This is one blade of a two-blade rotor that turns anticlockwise, seen from above, on a pocket quadcopter. It swings freely on a vertical 3.2 mm post, 6 mm from the rotor axis, in a gap 2.0 mm high, and must fold at least 112° either way past a central boss 4.4 mm across. The rotor hovers at 6,400 rpm and peaks at 8,500; the blade then lifts 0.11 N and 0.19 N. The aircraft's body stands 57 mm from the axis, and the next rotor's axis is 117 mm away. Below the gap's floor, the arm lies 9.4 mm down and its gear housing 5.9 mm down. Blades hit furniture and grass, and must bend before they break. Production takes 800,000 a year of this hand.

Blades get hit, so toughness comes before stiffness: polypropylene, injection moulded.

A large disc saves power, and the body allows a radius under 57 mm. The tip ends 46.9 mm from the post, at 52.9 mm from the axis, which leaves 4 mm. Seen from above, the blade is widest, about 14.2 mm, some 12 mm from the post and tapers to 7 mm. Pitch falls from about 16° there to 11° at the tip, where the air meets the blade faster.

The section is cambered with a round nose, 0.85 to 1 mm thick. It stays 0.76 mm thick to within 1.1 mm of the trailing edge, so the melt still fills the 0.3 mm edge.

The root is a flat tongue 1.8 mm thick with a 3.4 mm hole. At 8,500 rpm some 0.4 g at 25 mm pulls with 8 N, only 1.2 MPa beside the hole. A flat behind the eye keeps the gate's stub off the central boss as the blade folds.

The model, in CadQuery:

```python
"""Blade CCW. Origin on the post's axis, level with the tongue's underside; x points to the tip and z up."""

import math
import cadquery as cq

POST_D = 3.2
TONGUE_T, TONGUE_R, TONGUE_L = 1.8, 3.4, 10.5
GATE_FLAT = 3.1  # from the pivot to a flat behind the blade's eye, which keeps the gate's stub off the hub's boss
BLADE = [(2.4, 2.4, 1, -2.4, 0.7, 0.1, 1), (5, 4.2, 1.4, -3.9, 0.4, 0.2, 1), (7.4, 5.8, 1.7, -5.7, -1, 0.5, 1), (10.5, 7.2, 1.8, -7.4, -2.3, 0.7, 1),
         (47, 3.1, -2.5, -3.9, -3.9, 0.3, 0.85)]
AEROFOIL = [(0.015, 0.46), (0.06, 0.78), (0.15, 0.95), (0.3, 1)]  # its nose: share of the chord, share of the thickness
BLADE_TAIL, TRAILING_EDGE, TIP_R = (1.1, 0.76), 0.3, 1.2  # how far ahead of the trailing edge it is still this thick, and so fills


def blade_rows(count=19):
    """The blade's rows at even steps, on straight lines between the given ones."""
    rows = []
    for k in range(count):
        x = BLADE[0][0] + (BLADE[-1][0] - BLADE[0][0]) * k / (count - 1)
        a, b = next((a, b) for a, b in zip(BLADE, BLADE[1:]) if x <= b[0] + 1e-6)
        rows.append([u + (v - u) * (x - a[0]) / (b[0] - a[0]) for u, v in zip(a, b)])
    return rows


def on_camber(row, share, lift=0.0):
    """A point (y, z) of a row's camber line, by its share of the chord from the leading edge."""
    _, y0, z0, y1, z1, camber, _ = row
    return (y0 + (y1 - y0) * share, z0 + (z1 - z0) * share + 4 * camber * share * (1 - share) + lift)


def under_blade(reach=14):
    """All that lies below the blade's middle surface."""
    sections = []
    for row in blade_rows():
        lead, middle, trail = (on_camber(row, share) for share in (-0.03, 0.5, 1.03))
        sections.append(
            cq.Workplane("YZ", origin=(row[0], 0, 0))
            .moveTo(*lead)
            .threePointArc(middle, trail)
            .lineTo(-reach, trail[1])
            .lineTo(-reach, -reach)
            .lineTo(reach, -reach)
            .lineTo(reach, lead[1])
            .close()
            .val()
        )
    return cq.Workplane(obj=cq.Solid.makeLoft(sections))


def aerofoil(row):
    """A cambered section with a round nose, which thins to a narrow land at the trailing edge."""
    (run, knee), (thickest, _) = BLADE_TAIL, AEROFOIL[-1]
    tail = 1 - run / (row[1] - row[3])
    halves = [(share, row[6] * thick / 2) for share, thick in AEROFOIL]
    halves += [((thickest + tail) / 2, (3 * row[6] + knee) / 8), (tail, knee / 2), (1, TRAILING_EDGE / 2)]
    stations = [*halves[::-1], (0, 0), *[(share, -half) for share, half in halves]]
    points = [on_camber(row, *station) for station in stations]
    steps = [math.sqrt(share) for share, _ in AEROFOIL] + [0.76, 0.93, 1]
    around = [*[-step for step in steps[::-1]], 0, *steps]
    return cq.Workplane("YZ", origin=(row[0], 0, 0)).spline(points, parameters=around).close().val()


def blade():
    """The blade of a rotor that turns anticlockwise seen from above."""
    root, (tip, lead, _, trail, *_) = BLADE[0][0], BLADE[-1]
    tongue = (
        cq.Workplane("XY", origin=(0, 0, -2))
        .polyline([(1.5, -TONGUE_R + 0.5), (7.5, -2.7), (TONGUE_L + 1, 0), (7.5, 2.7), (1.5, TONGUE_R - 0.5)])
        .close()
        .extrude(TONGUE_T + 2)
        .edges("|Z").edges(">>X[1]").fillet(5)
        .edges("|Z").edges(">X").fillet(1)
        .cut(under_blade())
        .cut(cq.Workplane("XY", origin=(root - 5, 0, 0)).box(5, 10, 6, centered=(False, True, True)))
    )
    eye = (
        cq.Workplane("XY")
        .circle(TONGUE_R + 0.2)
        .circle((POST_D + 0.2) / 2)
        .extrude(TONGUE_T)
        .cut(cq.Workplane("XY", origin=(-GATE_FLAT - 5, 0, 0)).box(5, 10, 6, centered=(False, True, True)))
    )
    wing = cq.Workplane(obj=cq.Solid.makeLoft([aerofoil(row) for row in blade_rows()]))
    planform = (
        cq.Workplane("XY", origin=(0, 0, -6))
        .polyline([(-5, trail - 20), (tip - 0.1, trail), (tip - 0.1, lead), (-5, lead + 20)])
        .close()
        .extrude(12)
        .edges("|Z").edges(">X").fillet(TIP_R)
    )
    return tongue.union(eye).union(wing).intersect(planform)


result = blade()
```
